Charged springs in a breaker mechanism are held by a latch that catches a roller on the cam. Design the roller's outer ring.

- It runs on a drawn-cup needle bearing, 8 x 12 x 8 mm, pressed into it.
- On its stud there are 8.4 mm between the shoulder and the clip.
- The stud's axis circles the main shaft at 30 mm radius. The shaft's collar beside the roller is 32 mm in diameter.
- The latch is 10 mm wide and hardened, and covers the roller's full width. Its end face will be cut to suit the roller.
- Holding force: 8 N m / 30 mm = 270 N, perhaps for months. The roller lands on the latch with about 0.4 J.
- The latch must slide out with little force, 10,000 times, in greased condition from -25 to +40 °C.
- 1,500 a year.

When the latch is pulled away under load, the ring should roll along its face and not rub. That takes a hard, round ring on needles. It is turned from 100Cr6, hardened and ground, and left bright, as it runs in grease.

The bore is 0.015 mm under 12 mm, so the bearing's thin cup is pressed in and takes its roundness from the ring. With an outside diameter of 16 mm the wall is 2 mm, which backs up the cup where the latch presses on one line. The ring then passes the shaft's collar with 30 - 8 - 16 = 6 mm to spare.

It is 8 mm long, the same as the bearing, so the bearing supports it over its whole width. On the stud this leaves 0.2 mm of play at each end.

All edges have 0.3 mm chamfers. They lead the cup in and keep a sharp rim off the latch's face.

The part in OpenSCAD (millimetres):

```openscad
// Holding roller.

$fn = 96;

function width(span) = span[1] - span[0];

CUP_FIT = 0.015;  // off the bore that takes a drawn cup: the middle of N6
EDGE = 0.3;  // chamfer on the ring's edges, inside and outside
ROLLER_BEARING = [8, 12, 8];  // HK0808, so that the closing latch rolls off with little force
CLOSING_X = [-21.5, -11.5];
HOLD_ROLLER_D = 16;
HOLD_ROLLER_X = [CLOSING_X[0 + 1] - ROLLER_BEARING[2], CLOSING_X[1]];

inside = ROLLER_BEARING[1] - CUP_FIT;
outside = HOLD_ROLLER_D;
length = width(HOLD_ROLLER_X);

// Half the section of the roller: radius, then the place along its axis.
module section() {
    polygon([
        [inside / 2 + EDGE, 0],
        [outside / 2 - EDGE, 0],
        [outside / 2, EDGE],
        [outside / 2, length - EDGE],
        [outside / 2 - EDGE, length],
        [inside / 2 + EDGE, length],
        [inside / 2, length - EDGE],
        [inside / 2, EDGE]
    ]);
}

rotate([0, 90, 0])
    rotate_extrude()
        section();
```
